- Last pinion of a servo: takes 1.1 N·m at stall from a wheel fixed on it, and drives the output gear.
- Output gear: 42 teeth, module 0.4, 20°, shift −0.4, 11.0 mm between the axes.
- Runs on a fixed, hardened pin of 2.29 mm.
- Datum: top of the gear below, on the same pin. The bush above is at 7.7 mm. The output gear's teeth lie from 0.3 to 4.5 mm.
- The wheel that drives it is 2.5 mm thick, of steel at 38 HRC, and must lie between 5.0 and 7.5 mm. Its bore may have any shape up to 6 mm.
- Frequent stalls, both directions, 330 rpm, grease.
- Required: 50,000 a year.

At stall the teeth carry about 400 N on a face of 4.2 mm, so this is the hardest-worked pinion in the train. I hob it in 16MnCr5 and case-harden it: a hard surface for the flanks and the bore, with a tough core.

A ratio of 42:13 at 11 mm gives 13 teeth of module 0.4. The shift of +0.4 thickens their roots and brings the tip diameter to 6.32 mm. Between root and bore 1.1 mm of steel remains.

The length is 7.5 mm, which leaves 0.1 mm of play at each end. The upper 2.6 mm is turned down to 5.62 mm, with the teeth left standing. This stub presses into a matching toothed hole in the softer wheel, so the torque passes through teeth and not by friction, and its shoulder sets the wheel's height. A chamfer of 0.2 mm starts it.

The bore is 2.32 mm, 0.03 mm over the pin, with room for the quench and for the press fit, which closes it slightly.

The part in CadQuery (millimetres):

```python
"""Third pinion, drawn upside down: the stub's end, at z = 0, lies 7.6 mm above the brief's datum, and +z points down."""

import math
import cadquery as cq

STAGES = [(0.3, 10, 51, 0.42, 0.06), (0.3, 12, 49, 0.5, 0.03), (0.3, 12, 49, 0.5, 0.02), (0.4, 13, 42, 0.4, 0.02)]
PINIONS = [(module, pinion, shift, 0.0) for module, pinion, _, shift, _ in STAGES]
PRESSURE_ANGLE = 20
MIDDLE_BORE = 2.3
BORE_ROOM = 0.02
THIRD_BORE = MIDDLE_BORE + BORE_ROOM
STUB_GRIP = 0.02
STUB_CHAMFER = 0.2
LARGE_STUB_D = 5.6
THIRD_STUB = 2.6
THIRD_PINION_L = 7.5


def polar(radius, angle):
    return radius * math.cos(angle), radius * math.sin(angle)


def tip_diameter(gear):
    module, teeth, shift, _ = gear
    return module * (teeth + 2 + 2 * shift)


def flank(gear, tip_d=None):
    """Radius and half the tooth's angle at the root, and at the foot, middle and tip of the involute."""
    module, teeth, shift, backlash = gear
    pressure = math.radians(PRESSURE_ANGLE)
    base, root = module * teeth / 2 * math.cos(pressure), module * (teeth / 2 - 1.25 + shift)
    foot, tip = max(base, root), (tip_d or tip_diameter(gear)) / 2
    at_base = (math.pi / 2 + 2 * shift * math.tan(pressure) - backlash / module) / teeth + math.tan(pressure) - pressure
    rolls = [(r, math.acos(min(1, base / r))) for r in (root, foot, (foot + tip) / 2, tip)]
    return [(r, at_base - math.tan(roll) + roll) for r, roll in rolls]


def gear_profile(gear):
    """An involute gear with a tooth on +x."""
    root, foot, middle, tip = flank(gear)
    pitch = 2 * math.pi / gear[1]

    def at(point, side, tooth):
        return polar(point[0], tooth * pitch + side * point[1])

    profile = cq.Workplane("XY").moveTo(*at(root, -1, 0))
    for tooth in range(gear[1]):
        if foot[0] > root[0]:
            profile = profile.lineTo(*at(foot, -1, tooth))
        profile = (
            profile.threePointArc(at(middle, -1, tooth), at(tip, -1, tooth))
            .threePointArc(at(tip, 0, tooth), at(tip, 1, tooth))
            .threePointArc(at(middle, 1, tooth), at(foot, 1, tooth))
        )
        if foot[0] > root[0]:
            profile = profile.lineTo(*at(root, 1, tooth))
        profile = profile.threePointArc(at(root, 0, tooth + 0.5), at(root, -1, tooth + 1))
    return profile.close()


gear = PINIONS[3]
length = THIRD_PINION_L
stub_d = LARGE_STUB_D
stub_l = THIRD_STUB
bore = THIRD_BORE

stub_r, outside = (stub_d + STUB_GRIP) / 2, tip_diameter(gear)
around_stub = (
    cq.Workplane("XZ")
    .polyline([(stub_r - STUB_CHAMFER, 0), (outside, 0), (outside, stub_l), (stub_r, stub_l), (stub_r, STUB_CHAMFER)])
    .close()
    .revolve(360, (0, 0, 0), (0, 1, 0))
)
pinion = (
    gear_profile(gear)
    .extrude(length)
    .cut(around_stub)
    .cut(cq.Workplane("XY").circle(bore / 2).extrude(length))
)

result = pinion
```
